- A bearing for the cranks that raise and lower a mower's deck.
- The crank is a 6 mm steel plate with a 24.00 mm reamed hole.
- The crank turns on a fixed steel sleeve, 17.85 mm outside and 10 mm long.
- Steel washers at least 24 mm across are clamped against both ends of the sleeve. The crank itself must never rub on them.
- Radial load: up to 3.4 kN, when one rear corner of the deck jams and both actuators push at their limit.
- Side load: 180 N, with the machine across a 45° bank.
- Motion: 33° at about 5° a second, a few times an hour.
- Wet grass, dust and little care. 3,200 a year.

Slow swings under a modest load, in dirt, suit a plain bronze bush better than a rolling bearing. Phosphor bronze also runs against a steel sleeve without seizing if the grease is forgotten.

- The body is 24.06 mm, a 0.06 mm press in the crank. A 0.5 mm chamfer starts it.
- A flange 32 mm across and 2 mm thick stops it against one face. The other end stands out 1 mm. Bronze therefore meets the washers on both sides and the crank's steel stays clear.
- That makes 9 mm in all, which leaves 1 mm of end float on the 10 mm sleeve.
- The 18 mm bore has 0.15 mm of play before pressing, which closes it a little.
- Pressure is 3,400 N / (18 × 9 mm) = 21 MPa, which bronze bears at this slow swing.

It is turned from bar, with outside and bore cut in one chucking so that they run true to each other.

The model, in build123d:

```python
"""Bush. Its flange lies on z = 0."""

from math import asin, atan2, cos, dist, pi, sin
from build123d import *

PLATE = 6
BUSH_BORE = 18
BUSH_D = 24.06
BUSH_FLANGE_D = 32
BUSH_FLANGE = 2
BUSH_NOSE = 1


def tangents(circles):
    """The direction of the straight from each circle (x, y, r) to the next."""
    return [atan2(b[1] - a[1], b[0] - a[0]) + asin((a[2] - b[2]) / dist(a[:2], b[:2])) for a, b in zip(circles, [*circles[1:], circles[0]])]


def on_circle(circle, heading):
    return (circle[0] + circle[2] * sin(heading), circle[1] - circle[2] * cos(heading))


def sweep_angle(circle, before, after):
    return (after - before) % (2 * pi) if circle[2] > 0 else -((before - after) % (2 * pi))


def wrap(*circles):
    """The face inside a band drawn anticlockwise round circles (x, y, r); r < 0 is a hollow, r = 0 a corner."""
    heads, edges = tangents(circles), []
    for k, circle in enumerate(circles):
        before, after = heads[k - 1], heads[k]
        if circle[2]:
            middle = before + sweep_angle(circle, before, after) / 2
            edges.append(Edge.make_three_point_arc(*(on_circle(circle, h) for h in (before, middle, after))))
        edges.append(Edge.make_line(on_circle(circle, after), on_circle(circles[(k + 1) % len(circles)], after)))
    return Face(Wire(edges))


def corner_circle(a, b, c, r):
    """The circle of radius r in the corner at b; its radius is negative where the way turns right."""
    into, out = atan2(b[1] - a[1], b[0] - a[0]), atan2(c[1] - b[1], c[0] - b[0])
    turn = (out - into + pi) % (2 * pi) - pi
    way, reach = (1 if turn > 0 else -1), r / cos(turn / 2)
    return (b[0] - way * reach * sin(into + turn / 2), b[1] + way * reach * cos(into + turn / 2), way * r)


def outline(*corners):
    """A polygon of corners (x, y) or (x, y, radius)."""
    pairs = list(zip(corners, [*corners[1:], corners[0]]))
    if sum(a[0] * b[1] - a[1] * b[0] for a, b in pairs) < 0:
        corners = corners[::-1]
    return wrap(*(corner_circle(corners[k - 1], p, corners[(k + 1) % len(corners)], p[2] if len(p) > 2 else 0) for k, p in enumerate(corners)))


def lathe(*profile, mode=Mode.ADD, at=Location()):
    """Revolves corners (r, z) or (r, z, radius) about Z."""
    add(at * Solid.revolve(Plane.XZ * outline(*profile), 360, Axis.Z), mode=mode)


r, bore, end = BUSH_D / 2, BUSH_BORE / 2, -PLATE - BUSH_NOSE
with BuildPart() as p:
    lathe((bore, end), (r - 0.5, end), (r, end + 0.5), (r, 0), (BUSH_FLANGE_D / 2, 0), (BUSH_FLANGE_D / 2, BUSH_FLANGE), (bore, BUSH_FLANGE))

result = p.part
```
